A touch panel's flat ribbon runs over a ledge and down through a slot to its socket. Someone will tug it at the panel's end one day, and the socket's contacts must not feel that.

Datum: centre of the slot, on the ledge's top face; x points toward the panel.

- Ribbon: 5.5 mm wide, 0.2 thick, arriving along x, centred on y 0. The slot is 2 x 7 mm.
- The ledge runs from x -2.6 to a raised frame edge at x 2.4, and is 23 mm long in y with R1.5 corners.
- Ledge fittings: a blind hole 3.2 mm wide and 1.6 deep at (0, -8), and an M2 thread 3 mm deep at (0.2, 8) for a 5 mm pan-head screw.
- The ribbon must be held without being cut or crushed, and be releasable with one screwdriver.
- Quantity: 100 a year.

The clamp is a bar of 4.8 x 23 mm that follows the ledge's outline and stays 0.2 mm off the frame's edge. One screw holds it. A 3 mm peg, 1.2 long with a chamfered tip, drops into the blind hole and stops it turning, so a second screw isn't needed.

Gripping a 0.2 mm ribbon with a flat bar would tilt the bar. A relief 0.1 mm deep and 11 mm wide takes half the ribbon's thickness, and the bar bends and tilts slightly over the other half, which gives the grip.

It is 2.4 mm thick, so the 5 mm screw enters its thread by 2.6 of the 3 mm available. The screw hole is 2.4 mm, which takes up scatter between peg and thread. PETG is printed with the peg up in 0.1 mm layers: the relief is then exactly one layer.

The part in CadQuery (millimetres):

```python
"""Ribbon clamp. Origin over the ribbon's slot. A peg locates one end, a screw holds the other."""

import cadquery as cq

LEAD_IN = 0.3
FRAME_L = 188
RIBBON_LUG, RIBBON_LUG_W, RIBBON_LUG_R = 5, 23, 1.5
RIBBON_SLOT_X = -96.4
CLAMP_T = 2.4
CLAMP_PITCH = 16
CLAMP_RELIEF, CLAMP_RELIEF_W = 0.1, 11  # half the ribbon's thickness, so the clamp bends onto it
CLAMP_SCREW_AT = (0.2, CLAMP_PITCH / 2)  # from the ribbon's slot
CLAMP_HOLE_D = 2.4  # ISO 273 medium for its M2 screw
PEG_D, PEG_L = 3, 1.2
UP = (True, True, False)

width = RIBBON_LUG - 0.2
relief = cq.Workplane("XY").box(2 * width, CLAMP_RELIEF_W, CLAMP_RELIEF, centered=UP)
peg = (
    cq.Workplane("XY")
    .center(0, -CLAMP_PITCH / 2)
    .circle(PEG_D / 2)
    .extrude(-PEG_L)
    .faces("<Z")
    .chamfer(LEAD_IN)
)
clamp = (
    cq.Workplane("XY")
    .center(-FRAME_L / 2 - RIBBON_LUG + width / 2 - RIBBON_SLOT_X, 0)
    .box(width, RIBBON_LUG_W, CLAMP_T, centered=UP)
    .edges("|Z")
    .fillet(RIBBON_LUG_R)
    .cut(relief)
    .union(peg)
    .faces(">Z")
    .workplane(origin=(*CLAMP_SCREW_AT, CLAMP_T))
    .hole(CLAMP_HOLE_D)
)

result = clamp
```
